- A static wall between a vacuum well and the room, through which a magnetic coupling drives a rotor.
- Datum: the well's axis and its flat mouth, facing down.
- Well: 84 mm bore, flat ring out to 132 mm. O-ring in the ring, 95 mm mean diameter.
- Screws: eight M4 on a 118 mm circle, first at 22.5°. Four of them also carry a motor and bracket of about 1.6 kg.
- Magnet discs: 76 mm across. The inner one runs 1.5 mm above the mouth; the outer one will be set 1.5 mm below the plate. Torque falls with distance, so face to face should stay within 6 mm.
- Two pole pairs pass at 1,725 rpm; the plate must neither attract magnets nor touch a disc.
- Full vacuum on one side; warm water and ethanol vapour.
- Quantity: 800 a year.

The plate has to be thin for the magnets and stiff against air pressure. Stainless 304 is non-magnetic, resists the vapour and conducts poorly for a metal, which limits eddy losses. It is laser-cut from 2 mm cold-rolled sheet and tumbled, with no bends.

- Over the 84 mm bore, a simply supported plate would sag 0.14 mm at 2 mm thickness; the screwed rim makes it less. The air gap is 1.5 mm.
- The stress is at most 1.24 × 0.1 × 42² / 2² = 55 MPa.
- At 1 mm the same sums give 1.1 mm of sag and about 220 MPa, which uses up most of the air gap and exceeds the yield of about 205.
- With both air gaps, the discs stand 5 mm apart.
- The outline is a plain 132 mm disc that matches the ring. Eight 4.5 mm holes lie outside the O-ring, so the screws need no seals.

The model, in CadQuery:

```python
"""Closure plate. z = 0 is its outer face; the well's mouth is at z = 2."""

import cadquery as cq

CLEAR = {3: 3.4, 4: 4.5, 5: 5.5, 6: 6.6}  # clearance holes
STRONG_T = 2
RING_R = 66

plate = (
    cq.Workplane("XY")
    .circle(RING_R)
    .extrude(STRONG_T)
    .faces(">Z")
    .workplane()
    .polarArray(RING_R - 7, 22.5, 360, 8)
    .hole(CLEAR[4])
)

result = plate
```
